Two 40 mm fans in series, 94 g together, blow out through the front panel of a mains power supply, and this part holds them and leads their air to the panel's vents, an area 40.8 mm wide and 28.8 high centred on the fan axis. The fans' front face lies 21 mm behind the panel's inner face, with M3 screws on a 32 mm square; two M3 screws come through the panel level with the axis, 28.25 mm either side. Other screw heads, 5.6 mm across and 2.4 high, stand on the panel 13 mm above those two. Floor and cover lie 19.2 mm below and above the axis near the panel. From 11.2 mm behind it the cover lies 20.2 mm above the axis; from 19.7 mm behind it the floor has a window for the fans, 40.6 mm wide and centred on the axis, and the case's underside lies 20.2 mm below the axis. A flange on the floor, 1 mm thick, reaches 9 mm back from the panel, which it joins in a bend of 1 mm inside radius. The yearly need is 20,000, and no plastic mould may be bought.

With a mould ruled out, one stamping in 1 mm galvanised steel does both jobs. It is bent like a hat: a seat for the fans, two legs forward and two feet on the panel.

The legs are 42 mm apart inside, just wider than the vents, and form the duct's sides. At 38 mm high they leave 0.2 mm to the floor and to the cover's front, which close it above and below; farther back the gap to the cover is 1.2 mm. Their lower edges step up 1 mm over the floor's flange. That alone is not enough at the panel: the flange's bend ends 17.2 mm below the axis, and feet that start 18 mm below it would run up to 0.4 mm into the bend and couldn't lie flat. So the lower edges rise 1 mm more, to 17 mm below the axis, from where the legs bend into the feet, 2 mm behind the panel. They clear the bend by 0.2 mm, and the gap under each leg is at most 1.2 mm over these 2 mm.

The seat is 40 mm high, to back the whole fan frame, with a 37 mm bore. Four extruded M3 collars on the 32 mm square take the fan screws, and one in each foot takes a panel screw.

Each foot narrows to a tab 18 mm high. Its edge is 9 mm above the axis, while the neighbouring screw head starts at 13 - 2.8 = 10.2 mm, so they clear by 1.2 mm.

The model, in OpenSCAD:

```openscad
// Fan bracket. The fans lie under z = 0 on the z axis, the feet reach along +z to the panel; +x is up in the case.

$fn = 96;

SHEET = 1;
PANEL_FLANGE = 10;
M3 = 3;
COLLAR_H = 1;
HANDLE_SPAN = 56.5;
FAN = 40;
FAN_PITCH = 32;
FAN_X = 22;
// the legs reach from the floor to the cover's lip
BRACKET_W = 44;
BRACKET_SPAN = 65.5;
BRACKET_H = 38;
BRACKET_BORE = 37;
BRACKET_D = FAN_X - SHEET;
BRACKET_LIP = 49;
BRACKET_TAB = 18;
BRACKET_STEP = FAN_X - PANEL_FLANGE - 0.5;  // from here on they stand on the panel's lower flange

end = BRACKET_SPAN / 2;
outer = BRACKET_W / 2;
eps = 0.01;

posts = [for (y = [-1, 1]) [0, y * HANDLE_SPAN / 2, BRACKET_D - SHEET - COLLAR_H]];
fan_holes = [for (x = [-1, 1], y = [-1, 1]) [x * FAN_PITCH / 2, y * FAN_PITCH / 2, 0]];

function arc(centre, r, from, to, steps = 24) =
    [for (i = [0:steps]) let (a = from + (to - from) * i / steps) centre + r * [cos(a), sin(a)]];

// Extruded M3 holes in a sheet, from the seats along z by depth
module tapped_collars(seats, depth) {
    difference() {
        union() {
            children();
            for (p = seats) translate(p) cylinder(d = M3 + SHEET, h = depth);
        }
        for (p = seats) translate(p - [0, 0, eps]) cylinder(d = M3, h = depth + 2 * eps);
    }
}

// Bent sheet: the inside and outside of each bend share a centre
module bent_sheet() {
    floor_bend = [outer - 2 * SHEET, 2 * SHEET];
    foot_bend = [outer + SHEET, BRACKET_D - 2 * SHEET];
    half = concat(
        arc(floor_bend, 2 * SHEET, -90, 0),
        arc(foot_bend, SHEET, 180, 90),
        [[end, BRACKET_D - SHEET], [end, BRACKET_D]],
        arc(foot_bend, 2 * SHEET, 90, 180),
        arc(floor_bend, SHEET, 0, -90)
    );
    rotate([90, 0, 90])
        linear_extrude(BRACKET_H, center = true)
            polygon(concat(half, [for (i = [len(half) - 1:-1:0]) [-half[i].x, half[i].y]]));
}

module bracket() {
    difference() {
        // Fan plate and its bore
        union() {
            bent_sheet();
            translate([-FAN / 2, -(FAN - SHEET) / 2, 0]) cube([FAN, FAN - SHEET, SHEET]);
        }
        translate([0, 0, -eps]) cylinder(d = BRACKET_BORE, h = SHEET + 2 * eps);

        // Feet narrowed to tabs
        for (x = [-1, 1], y = [-1, 1])
            translate([x * BRACKET_H / 2, y * BRACKET_SPAN / 2, BRACKET_D / 2])
                cube([BRACKET_H - BRACKET_TAB, BRACKET_SPAN - BRACKET_LIP, BRACKET_D + 2 * eps], center = true);

        // Step in the legs for the panel's lower flange
        translate([-BRACKET_H / 2 - eps, -BRACKET_SPAN, BRACKET_STEP])
            cube([SHEET + eps, 2 * BRACKET_SPAN, BRACKET_D - BRACKET_STEP + eps]);

        // Second step, from the feet's bends on, for the bend of that flange
        translate([-BRACKET_H / 2 - eps, -BRACKET_SPAN, BRACKET_D - 2 * SHEET])
            cube([2 * SHEET + eps, 2 * BRACKET_SPAN, 2 * SHEET + eps]);
    }
}

tapped_collars(fan_holes, SHEET + COLLAR_H)
    tapped_collars(posts, SHEET + COLLAR_H)
        bracket();
```
